Each of 1,500 grippers a year needs its type marking on the side of its anodised body, a cylinder of 38 mm diameter, where it must stay readable in a clean, dry room up to 80 °C and under greasy fingers. Angles are anticlockwise from above and heights from the base: a groove 6.5 mm wide runs up the side at 322.5°, and a jaw slot at 0° cuts into the body from 40 mm upward, so the marking has to fit between the groove, the slot and the base.

The marking needs an area that can be read at a glance but stays on unbroken surface. A strip 10 mm wide and 32.5 mm long, upright at 356°, does this. Centred 20.8 mm above the base, it ends about 3 mm below the slot and 4.5 mm above the base, and its edge stays nearly 3 mm from the groove.

It is self-adhesive PET film, 0.3 mm thick, which bends round the 19 mm radius and stands up to grease. A steel-rule die cuts it flat, at a tool cost that suits small runs.

The ends are full half-rounds, so there are no corners for fingers to lift.

The model, in OpenSCAD:

```openscad
// Label. A film that lies on the gripper's body, whose axis is z; z = 0 is the label's mid-height, 20.8 above the base, and x points to 356 degrees.

$fn = 360;

BODY_D = 38;
LABEL_L = 32.5;
LABEL_W = 10;
LABEL_T = 0.3;
eps = 0.01;

module slot(length, width) {
    hull()
        for (y = [-1, 1])
            translate([0, y * (length - width) / 2])
                circle(d = width);
}

module label() {
    intersection() {
        difference() {
            cylinder(r = BODY_D / 2 + LABEL_T, h = 2 * LABEL_L, center = true);
            cylinder(r = BODY_D / 2, h = 2 * LABEL_L + 2 * eps, center = true);
        }
        rotate([90, 0, 90])
            linear_extrude(BODY_D)
                slot(LABEL_L, LABEL_W);
    }
}

label();
```
